- Driven gear on the input of a robot's forearm-roll reducer.
- Shaft: hollow, Ø30, with a 4 mm key. It stands 17 mm out of the reducer's face, which is the datum. Cables run inside, so nothing may close its end.
- Mate: a hardened spur pinion, module 1, 20°, 24 teeth, 8 mm wide. Its axis lies 33 mm away and its teeth are centred 13 mm from the datum.
- Room in the housing: Ø47, 20 mm deep from the datum.
- Load: 1.65 N m at peak, either way, at up to 2,600 rpm, in grease.
- The gear must not wander along the shaft. Play in the mesh should be small, since it shows at the tool.
- 800 a year.

Two axes 33 mm apart at module 1 share 66 teeth, so this gear has 42. At Ø44 it clears the housing by 1.5 mm all round.

The tooth force is 1.65 / 0.021 = 79 N. Over an 8 mm face that bends the tooth with about 25 MPa, so strength isn't the question. Wear against a hardened pinion is, and I use hardened 42CrMo4. The teeth are thinned by only 0.06 mm for backlash.

A hub 8 mm long on the reducer's side takes an M3 set screw, which stops the gear from wandering; the key carries the torque. The hub is Ø39, just under the Ø39.5 tooth roots, so the hob can run out over it. Between keyway and roots 2.9 mm of steel remain.

The whole gear is 16 mm long. It starts 1 mm off the reducer and ends flush with the shaft.

The model, in build123d:

```python
"""J4 gear, on the forearm-roll reducer. z = 0 is the hub's end, 1 mm out from the reducer's face; +z runs out along the shaft."""

import math
from collections import namedtuple
from build123d import *

LEAD_IN = 0.6
Hat = namedtuple("Hat", "inner outer width cup inner_circle inner_screw outer_circle outer_screw shaft bore key")
HAT_20 = Hat(70, 90, 17.5, 51, 60, 4, 82, 3, 30, 21, 4)
SET_SCREW_LENGTH = 5
J4_MODULE = 1
J4_GEAR = 42
J4_FACE = 8
J4_HUB = 8
BACKLASH = 0.06


def facing(way, level, u=0, v=0):
    """The plane at that level on an axis, looking along way ("+x" to "-z"); u and v move it along the other two axes, in the order x, y, z."""
    sign = 1 if way[0] == "+" else -1
    origin, normal, across = {"x": ((level, u, v), (sign, 0, 0), (0, 1, 0)), "y": ((u, level, v), (0, sign, 0), (1, 0, 0)),
                              "z": ((u, v, level), (0, 0, sign), (1, 0, 0))}[way[1]]
    return Plane(origin=origin, x_dir=across, z_dir=normal)


def polar(radius, angle):
    return radius * math.cos(math.radians(angle)), radius * math.sin(math.radians(angle))


def string(circles):
    """Start, middle and end of each arc of a string drawn counter-clockwise round the circles."""
    leaves = [math.atan2(b[1] - a[1], b[0] - a[0]) - math.acos((a[2] - b[2]) / math.dist(a[:2], b[:2])) for a, b in zip(circles, circles[1:] + circles[:1])]
    arcs = []
    for (u, v, r), start, end in zip(circles, leaves[-1:] + leaves[:-1], leaves):
        sweep = (end - start) % math.tau if r > 0 else -((start - end) % math.tau)
        arcs.append([(u + r * math.cos(start + sweep * t), v + r * math.sin(start + sweep * t)) for t in (0, 0.5, 1)])
    return arcs


def outline(circles, plane=Plane.XY):
    arcs = [[plane.from_local_coords(p) for p in arc] for arc in string(circles)]
    return Wire([edge for arc, after in zip(arcs, arcs[1:] + arcs[:1]) for edge in (Edge.make_three_point_arc(*arc), Edge.make_line(arc[2], after[0]))])


def slab(circles, plane, low, high):
    return Solid.extrude(Face(outline(circles, plane.offset(low))), plane.z_dir * (high - low))


def turned(plane, profile):
    """A solid of revolution about the plane's normal; the profile is (radius, level) corners."""
    rim = Wire.make_polygon([plane.from_local_coords((r, 0, level)) for r, level in profile])
    return Solid.revolve(Face(rim), 360, Axis(plane.origin, plane.z_dir))


def block(x0, x1, y0, y1, z0, z1):
    return Solid.make_box(x1 - x0, y1 - y0, z1 - z0, Plane(origin=(x0, y0, z0)))


PITCH = {2.5: 0.45, 3: 0.5, 4: 0.7, 5: 0.8, 6: 1, 10: 1}  # M10 is a fine thread
Holes = namedtuple("Holes", "way level spots d depth kind through countersink", defaults=(0,))
Pocket = namedtuple("Pocket", "way floor top shape at lead", defaults=((0, 0), False))
Facing = namedtuple("Facing", "way floor shape")


def tapped(way, level, spots, size, depth, through=False):
    return Holes(way, level, spots, size, depth, "tap", through)


def drill_depth(holes):
    """How deep the drill's full diameter goes."""
    return holes.depth + (0 if holes.through else 2.5 * PITCH[holes.d] if holes.kind == "tap" else 1)


def cutters(*features):
    """What the features take away."""
    solids = []
    for f in features:
        if isinstance(f, Holes):
            core, end = (f.d - PITCH[f.d] if f.kind == "tap" else f.d - 0.2) / 2, drill_depth(f)
            tip = [(0, -f.depth)] if f.through else [(core, -f.depth), (core, -end), (0, -end - core * math.tan(math.radians(20)))]
            mouth = [(0, 1), (f.countersink / 2 + 1, 1), (f.d / 2, (f.d - f.countersink) / 2)] if f.countersink else [(0, 0.5), (f.d / 2, 0.5)]
            solids += [turned(facing(f.way, f.level, *spot), [*mouth, (f.d / 2, -f.depth), *tip]) for spot in f.spots]
        elif isinstance(f, Facing) or isinstance(f.shape, list):
            top = f.top if isinstance(f, Pocket) else f.floor + float(f.way[0] + "6")
            plane = {"x": Plane.YZ, "y": Plane.XZ, "z": Plane.XY}[f.way[1]]
            solids.append(slab(f.shape, plane, *sorted(level * sum(plane.z_dir) for level in (f.floor, top))))
        else:
            r, high = f.shape / 2, abs(f.top - f.floor)
            mouth = [(r, high - LEAD_IN), (r + LEAD_IN + 0.1, high + 0.1), (0, high + 0.1)] if f.lead else [(r, high), (0, high)]
            solids.append(turned(facing(f.way, f.floor, *f.at), [(0, 0), (r, 0), *mouth]))
    return solids


EDGE = 0.4
Round = namedtuple("Round", "outside inside nose", defaults=((EDGE, EDGE),))


def steps(start, *runs):
    """Corners of a row of cylinders, each (diameter, end)."""
    out = []
    for diameter, end in runs:
        out += [(diameter, start), (diameter, end)]
        start = end
    return out


def broken(row, side):
    """The row with its sharp edges chamfered; side is 1 for an outside and -1 for a bore."""
    out = []
    for k, (d, z) in enumerate(row):
        beside = row[k + (1 if k % 2 else -1)][0] if 0 < k < len(row) - 1 else d - side * 9
        ends = [(d, z - EDGE), (d - side * 2 * EDGE, z)] if k % 2 else [(d - side * 2 * EDGE, z), (d, z + EDGE)]
        out += ends if side * (d - beside) > 1.9 else [(d, z)]
    return out


def outer_row(shape):
    (d, end), (deep, long) = shape.outside[-1], shape.nose
    return broken(shape.outside, 1)[:-2] + [(d, end - long), (d - 2 * deep, end)]


def lathe_piece(shape, *machined):
    with BuildPart() as piece:
        with BuildSketch(Plane.XZ):
            bore = broken(shape.inside, -1) if shape.inside else [(0, shape.outside[0][1]), (0, shape.outside[-1][1])]
            Polygon(*[(d / 2, z) for d, z in outer_row(shape) + bore[::-1]], align=None)
        revolve(axis=Axis.Z)
        if machined:
            add(list(machined), mode=Mode.SUBTRACT)
    return piece.part


def keyway_top(bore, key):
    """DIN 6885: how far the hub's keyway reaches from the axis."""
    return bore / 2 + {3: 1.4, 4: 1.8, 5: 2.3, 6: 2.8}[key]


def keyway(bore, key, low, high):
    return block(0, keyway_top(bore, key), -key / 2, key / 2, low, high)


def hub_diameter(bore):
    return bore + 2 * SET_SCREW_LENGTH + (-1 if bore == HAT_20.shaft else 1)  # the J4 gear's hub stays under its roots, for the hob


def set_screw_hole(bore, size, level):
    return tapped("+y", hub_diameter(bore) / 2, [(0, level)], size, SET_SCREW_LENGTH + 1.5, True)


def flank(module, teeth, backlash):
    """Radius and half angle of an involute tooth of 20 degrees, from root to tip."""
    pitch, pressure = module * teeth / 2, math.radians(20)
    base, root, tip = pitch * math.cos(pressure), pitch - 1.25 * module, pitch + module
    roll = lambda r: math.tan(math.acos(min(base / r, 1))) - math.acos(min(base / r, 1))
    half = (math.pi * module / 2 - backlash) / (2 * pitch) + roll(pitch)
    return [(r, math.degrees(half - roll(r))) for r in (root + (tip - root) * k / 4 for k in range(5))]


def gear_shape(teeth, bore):
    return Round(steps(0, (hub_diameter(bore), J4_HUB), (J4_MODULE * (teeth + 2), J4_HUB + J4_FACE)), steps(0, (bore, J4_HUB + J4_FACE)))


teeth = J4_GEAR
bore = HAT_20.shaft
key = HAT_20.key

side = flank(J4_MODULE, teeth, BACKLASH)
with BuildPart() as gear:
    add(lathe_piece(gear_shape(teeth, bore)))
    with BuildSketch(Plane.XY.offset(J4_HUB)):
        with BuildLine():
            upper = Spline([polar(r, 180 / teeth - half) for r, half in side])
            lower = Spline([polar(r, half - 180 / teeth) for r, half in side])
            Polyline(upper @ 1, upper @ 1 + (1, 0), lower @ 1 + (1, 0), lower @ 1)
            Line(upper @ 0, lower @ 0)
        gap = make_face(mode=Mode.PRIVATE)
        with PolarLocations(0, teeth, 180 / teeth):
            add(gap)
    extrude(amount=J4_FACE, mode=Mode.SUBTRACT)
    add([keyway(bore, key, 0, J4_HUB + J4_FACE), *cutters(set_screw_hole(bore, 3, J4_HUB / 2))], mode=Mode.SUBTRACT)

result = gear.part
```
